At a robot's elbow, one stub shaft joins the upper arm to the lower arm and carries a levelling link outboard. Distances run outward from the arm's middle plane. The upper arm's hub has a 70 mm bore from 35 to 118 mm, with an M10 screw aimed at the axis at 74. A 70 × 85 × 6 seal runs at 122 to 129. A 32014 taper bearing has its inner ring's back at 158.5, followed by an 8 mm ring and an M70 × 2 nut. The link turns on two 30210 bearings, their inner rings' backs at 184 and 326, with a 0.3 mm shield behind the first and an M50 × 1.5 nut outside. The 32014 carries about 13 kN. In hard stops the link adds up to 14 kN at 272. 400 a year.

Everything threads on from the outer end, so the diameters step down outward: 70, 60, then 50 mm. The worst section is the 50 mm shoulder at 184 mm. There 14 kN × 88 mm gives 1.23 kN m, or about 100 MPa before the notch. That calls for quenched and tempered 42CrMo4, turned, with the seats ground. No grinding wheel reaches into a sharp corner, and cracks would start there. So the corners at 118 and 184 mm each have an undercut DIN 509 F 0.8 × 0.3, and the one at 121.5 mm, where nothing seats against the collar, has a 1 mm radius. At 184 mm that leaves 49.4 mm and a notch factor of about 2.4, so some 250 MPa against a yield of 650 MPa.

The inner end is 0.09 mm over size and goes into the hub chilled, up to a 78 mm collar that sets its depth. A groove 11 mm wide faces the M10 screw, which then also locks it lengthwise.

The 32014 and the inner 30210 sit on seats 0.02 mm over size. The outer 30210's seat is 0.02 mm under, so its ring slides and the nut can set the pair's play. Between the two the shaft drops to 48 mm, which keeps the ground lengths short.

CAD program (build123d, mm):

```python
"""Triangle shaft."""

import math
from collections import namedtuple
from build123d import *

PRESS = 0.02
SHRUNK = 0.09
Turned = namedtuple("Turned", "start outside inside threads edge", defaults=((), (), 0.8))
ELBOW_BEARING = (70, 110, 25)
EAR_Y = 166
ELBOW_IN = 35
ELBOW_Y = 118
ELBOW_D = ELBOW_BEARING[0]
ELBOW_LOCK_Y = 74
ELBOW_STUB = [(ELBOW_D + SHRUNK, ELBOW_LOCK_Y - 5.5), (64, ELBOW_LOCK_Y + 5.5), (ELBOW_D + SHRUNK, ELBOW_Y), (78, ELBOW_Y + 3.5), (ELBOW_D + PRESS, 162), (67, EAR_Y), (ELBOW_D, 179)]
ELBOW_THREAD = (ELBOW_D, 2, 179, EAR_Y)
TRIANGLE_IN, TRIANGLE_OUT, SHIELD_T = 184, 326, 0.3  # the backs of its bearings, and the shield that keeps their grease in
TRIANGLE_SHAFT = Turned(ELBOW_IN + 1, [*ELBOW_STUB, (60, TRIANGLE_IN - SHIELD_T), (50 + PRESS, TRIANGLE_IN + 22), (48, TRIANGLE_OUT - 24), (50 - PRESS, TRIANGLE_OUT - 4), (47.5, TRIANGLE_OUT), (50, 339)],
                        threads=[ELBOW_THREAD, (50, 1.5, 339, TRIANGLE_OUT)])
UNDERCUTS = [(ELBOW_D + SHRUNK, ELBOW_Y, -1), (50 + PRESS, TRIANGLE_IN - SHIELD_T, 1)]  # a ground seat, its shoulder, and the way the seat runs from it
COLLAR_END, COLLAR_ROUND = ELBOW_Y + 3.5, 1  # nothing seats against this side of the collar


def outline(points):
    """A face through corners (x, y, radius)."""
    spots, arcs = [Vector(x, y) for x, y, _ in points], []
    for k, (_, _, r) in enumerate(points):
        here = spots[k]
        back, ahead = (spots[k - 1] - here).normalized(), (spots[(k + 1) % len(spots)] - here).normalized()
        half = math.radians(back.get_angle(ahead)) / 2
        arcs.append((here + back * (r / math.tan(half)), here + (back + ahead).normalized() * (r / math.sin(half) - r), here + ahead * (r / math.tan(half))) if r else (here,))
    return joined(arcs)


def joined(arcs):
    edges = []
    for arc, following in zip(arcs, arcs[1:] + arcs[:1]):
        edges += [Edge.make_three_point_arc(*arc)] if len(arc) > 1 else []
        edges.append(Edge.make_line(arc[-1], following[0]))
    face = Face(Wire(edges))
    return face if face.normal_at().Z > 0 else -face


def spun(points):
    """A body of revolution about z through (radius, z) or (radius, z, corner radius)."""
    with BuildPart() as body:
        revolve(Plane.XZ * outline([(*p, 0)[:3] for p in points]), axis=Axis.Z)
    return body.part


def drill(holes):
    """Takes the drilled, reamed and tapped holes out of the part that is being built."""
    tools = []
    for hole in holes:
        r = hole.d / 2
        wide = (hole.tap or hole.d) / 2
        mouth = [(wide, hole.sink / 2 - wide), (hole.sink / 2, 0)] if hole.sink else [(wide, 0)]
        section = [(0, 0), (0, hole.depth + r / math.tan(math.radians(59))), (r, hole.depth), *([(r, hole.tap_depth), (wide, hole.tap_depth)] if hole.tap else []), *mouth]
        tools.append(Plane(hole.at, z_dir=hole.along) * spun(section))
    add(tools, mode=Mode.SUBTRACT)


def contour(start, rows, edge, inside=False):
    """The (radius, z) corners of a turned outside or bore. Each step that a tool reaches from an end is chamfered."""
    way = -1 if inside else 1
    sizes, points = [way * d / 2 for d, _ in rows], []
    for k, (z0, z1) in enumerate(zip([start, *(z for _, z in rows)], (z for _, z in rows))):
        for z, others, inward in ((z0, sizes[:k], 1), (z1, sizes[k + 1:], -1)):
            chamfered = not others or sizes[k] - max(others) > edge + 0.2
            points += [(way * (sizes[k] - edge), z), (way * sizes[k], z + inward * edge)][::inward] if chamfered else [(way * sizes[k], z)]
    return points


def undercut(d, shoulder, way):
    """DIN 509 F 0.8 x 0.3: 0.3 deep and 2.5 long in the seat, 0.2 deep in the shoulder."""
    section = [(-0.3, 1.38), (-0.3, -0.2, 0.8), (0.58, -0.2), (2.71, 0.1), (0.1, 2.87)]  # from the corner; its slopes of 15 and 8 degrees run on into the air
    return spun([(d / 2 + x, shoulder + way * z, *r) for x, z, *r in section])


sizes = TRIANGLE_SHAFT
holes = ()

end = sizes.outside[-1][1]
bore = contour(sizes.start, sizes.inside, min(sizes.edge, 1), True) if sizes.inside else [(0, sizes.start), (0, end)]
with BuildPart() as piece:
    with BuildSketch(Plane.XZ):
        Polygon(*contour(sizes.start, sizes.outside, sizes.edge), *reversed(bore), align=None)
    revolve(axis=Axis.Z)
    fillet(piece.edges().filter_by_position(Axis.Z, COLLAR_END - 0.1, COLLAR_END + 0.1).sort_by(SortBy.LENGTH)[0], COLLAR_ROUND)
    add([undercut(*corner) for corner in UNDERCUTS], mode=Mode.SUBTRACT)
    if holes:
        drill(holes)

result = piece.part
```
